A mower's two blades swing freely so that they can fold away from stumps. This part carries them round under the engine.

- It turns at 3,200 rpm on a hub with a 38 mm spigot, 3 mm long, and four M8 threads on a 31 mm radius. The washer that holds the hub is 36 mm across and must be able to pass through this part.
- The blades pivot 110 mm from the axis, opposite each other, on M10 bolts with a 16 mm shoulder below the part. Nuts go on top.
- Each blade pulls outward with 3 kN.
- A fixed cover hangs 18.5 mm above the hub's mounting face. The nuts and the bolts' ends, which stand 13 mm high, must pass under it.
- A surrounding wall has a radius of 262 mm.
- Stumps, stones and wet grass strike it.
- 1,000 a year.

A bar would be lighter, but its ends would hit a stump twice in every turn. A round disc only rubs along it, and the folded blades lie beneath it. The disc is 260 mm across, which leaves 14.9 mm of steel outside each 10.3 mm pivot hole. The 3 kN pull then shears 2 x 14.9 x 4 mm, or 25 MPa.

I choose 4 mm S355, since the edge takes blows and should not dent easily. The disc is flat, so the nuts and bolt ends on top still pass under the cover with 5.5 mm to spare.

The 38.3 mm centre hole fits the spigot and lets the washer through; four 9 mm holes take the M8 bolts. Balance matters: at 3,200 rpm one gram at the pivot radius throws 12 N. So the outline is laser-cut, and the two pivot holes are drilled in a jig located from the centre.

The model, in FreeCAD:

```python
"""Blade carrier."""

import FreeCAD as App
import Part
from FreeCAD import Vector
from math import cos, radians, sin

LEFT, RIGHT = SIDES = (-1, 1)
BEAM = 4
CLEAR = {4: 4.5, 6: 6.6, 8: 9, 10: 11}  # clearance holes, ISO 273
BLADE_PIVOT_R = 110
BLADE_BOLT_HOLE = 10.3
CARRIER_D = 260
CARRIER_BOLTS = [(31 * cos(radians(a)), 31 * sin(radians(a))) for a in (45, 135, 225, 315)]
SPIGOT_D = 38


def flat_piece(face, thickness, holes=()):
    """A plate centred on its thickness, with round holes (x, y, d)."""
    plate = face.translated(Vector(0, 0, -thickness / 2)).extrude(Vector(0, 0, thickness))
    return plate.cut([Part.makeCylinder(d / 2, thickness, Vector(x, y, -thickness / 2)) for x, y, d in holes])


holes = [(0, 0, SPIGOT_D + 0.3), *[(x, y, CLEAR[8]) for x, y in CARRIER_BOLTS], *[(side * BLADE_PIVOT_R, 0, BLADE_BOLT_HOLE) for side in SIDES]]

result = flat_piece(Part.Face(Part.Wire(Part.makeCircle(CARRIER_D / 2))), BEAM, holes)
Part.show(result)
```
